Design the visible cover of a robot's deck, the plate on which its shelf tower stands. It gives the deck a clean, soft edge and forms the upper rim of a lidar's slot.

From the deck's centre, heights from the floor:
- Deck plate: aluminium, 398 x 670 mm, corners 62, top at 282, 8 mm thick.
- Two columns are already bolted to it, 765 mm tall. Each is 196 wide, with its flat face 291 fore or aft of centre, and bulges outwards to 44 deep.
- A flat hatch, 334 x 504 with 15 mm corners, lies on the plate in the middle and must lift out alone.
- The slot's upper rim is at 246.
- A shelf hangs at 306.
- 30 K of warming. 400 a year.

The columns are up before the cover goes on, so it has to be lowered over them: a single tray-shaped shell with two column-shaped openings. Thermoformed 3 mm ABS suits 400 large, plain shells a year, and a router cuts the openings afterwards.

It measures 416 x 686 mm and hangs over the plate's edge down to 246 mm. The rim leans in 2 mm over 39 mm, about 3°, for release. The top lies flat on the plate at 285 mm, 21 mm below the shelf.

The openings follow the columns with a 0.8 mm gap. Warming closes the gap at the columns' flat faces, where ABS outgrows aluminium by 291 x 67e-6 x 30 = 0.6 mm, so the gap just takes it. The hatch has 1 mm all round. Four M4 screws beside the columns hold the cover, in 5.5 mm holes that let it move.

The model, in CadQuery:

```python
"""Deck cover."""

import math
import cadquery as cq

PLATE_T = 7.94
LID_TOP = 218
POST_L = 56
OPENING_R = 15
COVER_T = 3
SKIRT_SCREW_HOLE = 5.5  # room for the plastic to grow
PLATE_Z = LID_TOP + POST_L
PLATE_TOP = PLATE_Z + PLATE_T
DECK_W, DECK_L, DECK_R, DECK_LOW, DECK_TOP, DECK_BEND = 416, 686, 70, 246, PLATE_TOP + COVER_T, 2
DECK_A, DECK_B = DECK_W / 2 - DECK_R, DECK_L / 2 - DECK_R
DECK_LINE = [(DECK_R, DECK_LOW), (68, DECK_TOP), (40, DECK_TOP)]
DECK_SCREW_X, DECK_SCREW_Y, COLUMN_GAP = 122, 306, 0.8
DECK_HATCH_W = 334
DECK_HATCH_L = 504
DECK_HATCH_GAP = 1
TRAY_L = 580
SHIM_T = 0.91
COLUMN_W = 196
COLUMN_EDGE = 26
COLUMN_D = 44
COLUMN_R = 2
CROWN_R = ((COLUMN_W / 2) ** 2 + (COLUMN_D - COLUMN_EDGE) ** 2) / (2 * (COLUMN_D - COLUMN_EDGE))
COLUMN_Y = TRAY_L / 2 + SHIM_T


def bent(x, y):
    """The section of the skirt and its bend, drawn outward from a corner's centre."""
    (low_x, low_z), (top_x, top_z), (inner_x, _) = DECK_LINE
    lean = math.atan2(low_x - top_x, top_z - low_z)
    out_x, out_z = math.cos(lean), math.sin(lean)
    outer_r = DECK_BEND + COVER_T
    bend_x = top_x - outer_r * math.tan((math.pi / 2 - lean) / 2)
    bend_z = top_z - outer_r
    return (
        cq.Workplane("XZ", origin=(x, y, 0))
        .moveTo(low_x, low_z)
        .lineTo(bend_x + outer_r * out_x, bend_z + outer_r * out_z)
        .tangentArcPoint((bend_x, top_z), relative=False)
        .lineTo(inner_x, top_z)
        .lineTo(inner_x, top_z - COVER_T)
        .lineTo(bend_x, top_z - COVER_T)
        .tangentArcPoint((bend_x + DECK_BEND * out_x, bend_z + DECK_BEND * out_z), relative=False)
        .lineTo(low_x - COVER_T * out_x, low_z - COVER_T * out_z)
        .close()
    )


def column_outline(grow=0):
    """The column's outline, cut from the ground up to the deck's top."""
    half = COLUMN_W / 2 + grow
    edge = COLUMN_D - CROWN_R + math.sqrt((CROWN_R + grow) ** 2 - half**2)
    return (
        cq.Workplane("XY")
        .moveTo(-half, -grow)
        .lineTo(half, -grow)
        .lineTo(half, edge)
        .threePointArc((0, COLUMN_D + grow), (-half, edge))
        .close()
        .extrude(DECK_TOP)
        .edges("|Z")
        .fillet(max(COLUMN_R + grow, 1))
    )


inner = DECK_LINE[-1][0]
part = (
    cq.Workplane("XY", origin=(0, 0, PLATE_TOP))
    .rect(2 * (DECK_A + inner), 2 * (DECK_B + inner))
    .extrude(COVER_T)
    .edges("|Z")
    .fillet(inner)
)

# skirt: a straight side and a corner for each quarter turn
for turn, (x, y) in zip((0, 90, 180, 270), ((DECK_A, DECK_B), (DECK_B, DECK_A)) * 2):
    side = bent(x, y).extrude(2 * y)
    corner = bent(x, y).revolve(90, (0, 0, 0), (0, 1, 0))
    part = part.union(side.rotate((0, 0, 0), (0, 0, 1), turn))
    part = part.union(corner.rotate((0, 0, 0), (0, 0, 1), turn))

# openings
hatch = (
    cq.Workplane("XY")
    .rect(DECK_HATCH_W + 2 * DECK_HATCH_GAP, DECK_HATCH_L + 2 * DECK_HATCH_GAP)
    .extrude(DECK_TOP)
    .edges("|Z")
    .fillet(OPENING_R + DECK_HATCH_GAP)
)
column = column_outline(COLUMN_GAP).translate((0, COLUMN_Y, 0))
screws = (
    cq.Workplane("XY")
    .rarray(2 * DECK_SCREW_X, 2 * DECK_SCREW_Y, 2, 2)
    .circle(SKIRT_SCREW_HOLE / 2)
    .extrude(DECK_TOP)
)

result = (
    part.cut(column)
    .cut(column.rotate((0, 0, 0), (0, 0, 1), 180))
    .cut(hatch)
    .cut(screws)
)
```
